- Half of a concealed hinge on a narrow steel access flap. Each hinge has one ear above and one below a fixed lug.
- Datum: the vertical pivot axis.
- The flap is 2 mm sheet. Its inner face runs 7 mm in front of the axis and ends 7 mm beyond it on the hinge side.
- The lug is 12 mm thick. The pin is 5 mm across and 25 mm long, with a knurl of 5.06 mm under its head; its smooth part measures 4.98 mm.
- Beyond the hinge side a neighbouring door's edge stands 12 mm from the axis. The flap must open by 97° past it.
- The flap weighs about 0.8 kg and hangs on two hinges, 240 mm apart.
- Opened by hand for service, indoors.
- 320 a year.

Eight newtons of flap are no load for a steel hinge. The ear mainly has to reach the axis, give the weld some length and turn without touching the next door.

It is laser cut from 6 mm S235, flat, and welded to the flap; both are then powder coated together. Two ears, the 12 mm lug and 0.5 mm of play take up 24.5 mm of the pin's 25 mm.

The front edge lies against the flap from 26 mm on one side of the axis to 6 mm on the other, which gives the weld about 30 mm. On the hinge side the outermost corner is at most 9.2 mm from the axis, so it swings clear of the door at 12 mm. The long end tapers to 6 mm.

One plain 5 mm hole serves both ears: the knurl grips in the upper one, and the pin's smooth part slides into the lower one. That is the finished size, which neither the laser, with its scatter of about 0.1 mm, nor a powder-coated bore can hold. So the laser cuts the hole at 4.5 mm, and after coating each pair of ears is drilled 4.8 mm and reamed 5 H7 in line. The knurl then has 0.05 to 0.06 mm of grip, and the smooth part 0.02 to 0.03 mm of play.

CAD program (build123d, mm):

```python
"""Flap ear."""

from build123d import *

SHEET = 2
TUBE = 60
SPLIT_X = -10
SEAM_X = SPLIT_X - TUBE / 2
KNUCKLE = 12
EAR_T = 6
HINGE_PIN = 5
FLAP_PIVOT = (SEAM_X - 10, 9)
UP = (0, 0, 1)
LOW = (Align.CENTER, Align.CENTER, Align.MIN)
CUT = Mode.SUBTRACT


def at(points, z):
    return [(x, y, z) for x, y in points]


def pegs(d, length, points, along=UP, mode=Mode.ADD):
    with Locations(*[Plane(p, z_dir=along).location for p in points]):
        Cylinder(d / 2, length, align=LOW, mode=mode)


def holes(d, depth, points, along=UP):
    pegs(d, depth, points, along, CUT)


def outline(points, r=0, z=0):
    face = Face(Wire.make_polygon(at(points, z)))
    return face.fillet_2d(r, face.vertices()) if r else face


def plate(points, t, r=0, z=0, mode=Mode.ADD):
    extrude(outline(points, r, z), t, UP, mode=mode)


r, inside = KNUCKLE / 2, SHEET - FLAP_PIVOT[1]
with BuildPart() as ear:
    plate([(-26, inside), (r, inside), (r, r), (-8, r), (-26, inside + 6)], EAR_T, 1.5, -EAR_T / 2)
    holes(HINGE_PIN, EAR_T, [(0, 0, -EAR_T / 2)])

result = ear.part
```
